Each side of a warehouse robot's plastic body has a notch through which a 180 mm drive wheel is serviced, and this part closes it. The notch is 300 mm wide, runs from the body's lower edge, 48 mm above the floor, up to 250 mm, and has 10 mm corner radii at the top; the wall is flat there and 3 mm thick, and behind its two upright edges lie strips flush with the wall's inner face, with M5 threads 278 mm apart across and 150 mm apart in height, the lower pair 73.5 mm above the floor. It should lie flush with the wall, come off with a hand tool and stand a knock from a passing trolley; 1,000 a year.

Because the wall is flat here, the cover can be a flat sheet, which needs no mould. I use 3 mm aluminium 5052, laser-cut and powder coated. The thickness equals the wall's, so the hatch rests on the strips and finishes flush with the body, and the metal dents where a thin plastic panel might crack.

It measures 298 x 201 mm, which leaves a gap of 1 mm at both sides and the top for the scatter of a formed plastic edge. The upper corners have a radius of 9 mm, so the gap stays even round the notch's 10 mm. The lower corners are only broken, at 2 mm.

Four 5.5 mm holes take M5 screws from outside. They sit 10 mm from the side edges, over the strips, and leave the whole middle of the notch free for drawing out the wheel.

The part in FreeCAD (millimetres):

```python
"""Side hatch, seen from outside: y is up, and the origin is the middle of the outer face, 148.5 above the floor."""

import FreeCAD as App
import Part
from FreeCAD import Vector

SHELL_LOW = 48
SHELL_WALL = 3
SEAM = 1
HATCH_L, HATCH_TOP, HATCH_R = 300, 250, 10
HATCH_SCREW_Y, HATCH_SCREW_PITCH = 139, 150
CLEAR = {3: 3.4, 4: 4.5, 5: 5.5, 6: 6.6, 8: 9}


def corners(across, along, about=(0, 0)):
    return [(about[0] + i * across / 2, about[1] + j * along / 2) for j in (-1, 1) for i in (1, -1)]


def make_side_hatch():
    length = HATCH_L - 2 * SEAM
    height = HATCH_TOP - SEAM - SHELL_LOW
    hatch = Part.makeBox(length, height, SHELL_WALL, Vector(-length / 2, -height / 2, -SHELL_WALL))

    # only the upright corner edges have their middle at half the thickness
    def corner_edges(side):
        return [e for e in hatch.Edges
                if abs(e.CenterOfMass.z + SHELL_WALL / 2) < 0.001 and e.CenterOfMass.y * side > 0]

    hatch = hatch.makeFillet(HATCH_R - SEAM, corner_edges(1))
    hatch = hatch.makeFillet(2, corner_edges(-1))

    holes = [Part.makeCylinder(CLEAR[5] / 2, SHELL_WALL + 2, Vector(x, y, -SHELL_WALL - 1))
             for x, y in corners(2 * HATCH_SCREW_Y, HATCH_SCREW_PITCH)]
    return hatch.cut(holes)


result = make_side_hatch()
Part.show(result)
```
